Please design the bearing for the lightly loaded end of a hand winch's crank shaft. The journal is 13.94 mm in diameter and ends 3 mm outside a steel cheek. The cheek is 3.5 mm thick plus paint, with a 20.3 mm hole that has one flat, 9.15 mm from its centre.

Take the cheek's outer face as datum. Inside, from 10 mm deep on, a drum flange turns 13.5 mm from the shaft's axis. Outside there is free room.

The gear's push and the hand on the crank add up to about 520 N at worst. The shaft turns by hand, under one turn a second, in either direction. It puts no thrust on this bearing. Nobody will oil it, and it gets rained on. The bearing must not turn or creep out of the cheek, and must be replaceable. We need 20,000 a year.

Slow turning, no upkeep and a modest load suit sintered bronze filled with oil. The bore is 14 mm and the length 9.7 mm, so the pressure is 520 / (14 x 9.7) = 3.8 MPa, which is low for this material.

The body is 20 mm across with a flat 1 mm deep, which meets the flat in the hole and stops it turning. A 26 mm flange, 2.5 mm thick, bears on the outside of the cheek. Inside, a circlip for a 20 mm shaft sits in a groove 19 mm across and 1.3 mm wide. The groove starts 3.9 mm from the flange, which leaves 0.4 mm for paint and tolerance. The bush can be changed with circlip pliers.

Powder is pressed to shape along the axis, so the walls are straight and only the flange's outer edge is bevelled. The groove can't be pressed, so it is turned dry before oil filling. The bore is left uncut to keep its pores open.

CAD program (CadQuery, mm):

```python
"""Small bush."""

import cadquery as cq

PINION_Y, PINION_T = 30, 7.5
PLATE = 3.5
HALF_WIDTH = 45
FLOAT = 0.3
SMALL_BORE, SMALL_SEAT, SMALL_FLANGE, SMALL_GROOVE = 14, 20, 26, 19  # groove for circlip DIN 471 20 x 1.2
BUSH_FLANGE_T = 2.5
BUSH_FLAT = 1
GROOVE_W = 1.3
GROOVE_Z = PLATE + 0.4
SHOULDER = PINION_Y + PINION_T
BUSH_L = HALF_WIDTH - SHOULDER - FLOAT


def ring(outer, bore, length):
    return cq.Workplane("XY").circle(outer / 2).circle(bore / 2).extrude(length)


def bush_blank(bore, seat, flange):
    # the flat keeps it from turning
    flat = (
        cq.Workplane("XY")
        .box(seat, seat, BUSH_L, centered=(True, False, False))
        .translate((0, BUSH_FLAT - 1.5 * seat, -BUSH_L))
    )
    rim, edge = flange / 2, BUSH_FLANGE_T - 0.4
    head = (
        cq.Workplane("XZ")
        .polyline([(0, 0), (rim, 0), (rim, edge), (rim - 0.2, edge), (rim - 0.6, BUSH_FLANGE_T), (0, BUSH_FLANGE_T)])
        .close()
        .revolve(360, (0, 0, 0), (0, 1, 0))
    )
    return (
        cq.Workplane("XY")
        .circle(seat / 2)
        .extrude(-BUSH_L)
        .cut(flat)
        .union(head)
        .cut(cq.Workplane("XY").circle(bore / 2).extrude(2 * BUSH_L, both=True))
    )


bore = SMALL_BORE
seat = SMALL_SEAT
flange = SMALL_FLANGE
groove = SMALL_GROOVE

result = bush_blank(bore, seat, flange).cut(
    ring(flange, groove, GROOVE_W).translate((0, 0, -GROOVE_Z - GROOVE_W))
)
```
